Two people lift a garden robot by a grab rail on each side, and this is the visible cover of the left one, out in sun and rain, 3,000 a year. With x from the robot's rear, y from its middle and z from the ground, it sits on a 5 mm steel bracket with its top at z 282, narrowing to a strip 13 mm wide between x 150 and 336, and is held from below through 4.5 mm holes at (100, 168), (200, 202.5) and (300, 209.5). At the rear it meets a panel along a line from (62, 143) to (104, 194) and on to x 118; at the front it enters a pod at x 319 through an opening from y 198.5 to 227.5, up to z 314; fingers must pass between it and the hood's side at y 147.5, and may pull upward with 400 N. Behind x 103 the cover reaches in to y 128, over a side panel that ends at z 289 there and under the hood's rim at z 298.

The steel bracket carries the lift, so the cover only has to feel good in the hand, hide the steel and survive sunlight. ASA holds its colour outdoors, and one moulding gives the curved shape with its screw bosses.

The section is an upturned trough with 3 mm walls, about 22 mm wide along the grip, and it draws straight up. Its outer skirt hides the steel edge, all but the lowest 1 mm along the grip. The inner wall stops at z 282.5, half a millimetre over the bracket, so the bracket's wider ends can pass beneath it.

Three cored bosses stand on the bracket, with 3.4 mm holes for 4.2 mm thread-forming screws. If the skirt hung below the steel, fingers could catch it alone, and the screws wouldn't share the 400 N evenly, for the skirt lies 12.3 mm outside the middle screw. With the hand there and the thin trough twisting, that boss pries on the edge of its foot, 3.8 mm inside the screw, which then pulls with up to 400 x (12.3 + 3.8) / 3.8 = 1,700 N. Above the screw's tip the boss is a tube of 7.8 by 3.2 mm, with a section modulus of 45 mm³, and the same hand bends it with up to 400 x 12.3 = 4,900 N mm. That is about 110 MPa, over twice ASA's yield of about 45, so the boss could break in a lift. Along the grip the skirt therefore ends at z 278, 1 mm above the bracket's underside, and fingers round the grip bear on the steel. Even if they press as hard on the skirt's 3 mm as on the steel's 13, the skirt takes 400 x 3 / 16 = 75 N, and the boss sees 110 x 75 / 400 = 21 MPa. Only beside the rear panel does the skirt hang lower, to z 259.6, to cover the panel's cut edge; it rises from there within about 10 mm, less than a finger's width. The rear end is cut along the panel's slanted edge with a small gap, and the front end runs on into the pod to x 359, so no cut edge shows.

The model, in CadQuery:

```python
"""Rail left."""

from math import acos, radians, sin, tan
import cadquery as cq

WALL = 3
PILOT = 3.4  # cored hole for a 4.2 thread-forming screw


def inset(corners, by):
    """The outline of (x, y) or convex (x, y, radius) corners moved inward."""
    points = [cq.Vector(p[0], p[1]) for p in corners]
    area = sum(a.x * b.y - b.x * a.y for a, b in zip(points, [*points[1:], points[0]]))
    turn = 1 if area > 0 else -1
    moved = []
    for k, here in enumerate(points):
        a = (here - points[k - 1]).normalized()
        b = (points[(k + 1) % len(points)] - here).normalized()
        spot = here + (b - a) * (by / (a.cross(b).z * turn))
        moved.append((spot.x, spot.y, *[radius - by for radius in corners[k][2:]]))
    return moved


def ring(corners, height):
    """The edges of a closed outline through the corners, at a height that may depend on x and y."""
    spots = [cq.Vector(p[0], p[1], height(*p[:2]) if callable(height) else height) for p in corners]
    turns = []
    for k, (p, here) in enumerate(zip(corners, spots)):
        if len(p) < 3:
            turns.append((here, None, here))
            continue
        a = (spots[k - 1] - here).normalized()
        b = (spots[(k + 1) % len(spots)] - here).normalized()
        half = acos(a.dot(b)) / 2
        middle = here + (a + b).normalized() * (p[2] * (1 / sin(half) - 1))
        turns.append((here + a * (p[2] / tan(half)), middle, here + b * (p[2] / tan(half))))
    edges = []
    for (start, middle, end), after in zip(turns, [*turns[1:], turns[0]]):
        if middle is not None:
            edges.append(cq.Edge.makeThreePointArc(start, middle, end))
        edges.append(cq.Edge.makeLine(end, after[0]))
    return edges


def stack(rings):
    """A ruled loft through rings."""
    faces = [cq.Face.makeFromWires(cq.Wire.assembleEdges(edges)) for edges in (rings[0], rings[-1])]
    for lower, upper in zip(rings, rings[1:]):
        for a, b in zip(lower, upper):
            if a.geomType() == "LINE":
                corners = [a.startPoint(), a.endPoint(), b.endPoint(), b.startPoint()]
                faces.append(cq.Face.makeFromWires(cq.Wire.makePolygon(corners, close=True)))
            else:
                faces.append(cq.Face.makeRuledSurface(a, b))
    return cq.Workplane(obj=cq.Solid.makeSolid(cq.Shell.makeShell(faces)))


def prism(corners, z, depth, draft):
    """An outline extruded upward from the height z; it narrows on its way by the draft."""
    return stack([ring(corners, z), ring(inset(corners, depth * tan(radians(draft))), z + depth)])


def rod(d, start, length, draft):
    """A cylinder upward from a point; it narrows on its way by the draft."""
    top = d / 2 - length * tan(radians(draft))
    return cq.Workplane(obj=cq.Solid.makeCone(d / 2, top, length, cq.Vector(*start), cq.Vector(0, 0, 1)))


def screw_boss(x, y, foot, inside, hole=PILOT):
    """A cored boss that hangs under a shell, down to the height foot; inside is the body that clips it."""
    return rod(hole + 4.2, (x, y, foot), 75, -0.6).cut(rod(hole, (x, y, foot), 75, 0.55)).intersect(inside)


WING_END = 118  # x at which the rear panel's side, its wing, ends
BRACKET_Z, BRACKET_T = 277, 5  # the steel bracket under rail and pod, by which the robot is lifted without its mower deck
RAIL_PLAN = [(40, 100), (40, 205), (WING_END, 211), (380, 228), (380, 100)]
RAIL_Z, RAIL_RISE, RAIL_FOOT = 259, 0.066, 259.6  # base height of the skin at the wing's end, its slope, and the skirt's lower edge there
GRIP_EDGE = BRACKET_Z + 1  # the skirt's lower edge along the grip: above the steel's underside, so that fingers bear on the steel
RAIL_SLOT = [(114, 90), (114, 167, 14), (150, 190, 30), (400, 208), (400, 90)]
RAIL_EDGE = [(63, 128), (63, 143), (104.5, 193), (WING_END + 1, 195.5), (WING_END + 1, 250), (360, 250), (360, 149), (103, 149), (103, 128)]
RAIL_SCREWS = [(100, 168), (200, 202.5), (300, 209.5)]


def rail_height(over):
    return lambda x, y: RAIL_Z + RAIL_RISE * (x - WING_END) + over


def rail_body(t):
    plan = inset(RAIL_PLAN, t)
    body = stack([
        ring(inset(plan, -0.5), rail_height(-20)),
        ring(inset(plan, 0.8), rail_height(30 - 0.4 * t)),
        ring(inset(plan, 12 - 0.5 * t), rail_height(39 - t)),
    ])
    return body.cut(prism(inset(RAIL_SLOT, 1 - t), 220, 110, -1))


def rail_span():
    side = (
        cq.Workplane("XZ", origin=(0, 260, 0))
        .polyline([(0, RAIL_FOOT), (WING_END + 4, RAIL_FOOT), (WING_END + 12, GRIP_EDGE), (400, GRIP_EDGE), (400, 360), (0, 360)])
        .close()
        .extrude(160)
        .edges(cq.selectors.NearestToPointSelector((WING_END + 12, 180, GRIP_EDGE)))
        .fillet(3)
    )
    return (
        prism(inset(RAIL_EDGE, 0.6), 240, 110, -0.6)
        .intersect(side)
        .cut(prism(inset(RAIL_PLAN, 7), 230, BRACKET_Z + BRACKET_T + 0.5 - 230, 1))
    )


rail = rail_body(0).cut(rail_body(WALL)).intersect(rail_span())
foot = BRACKET_Z + BRACKET_T
inside = rail_body(1)
for x, y in RAIL_SCREWS:
    rail = rail.union(screw_boss(x, y, foot, inside))

result = rail
```
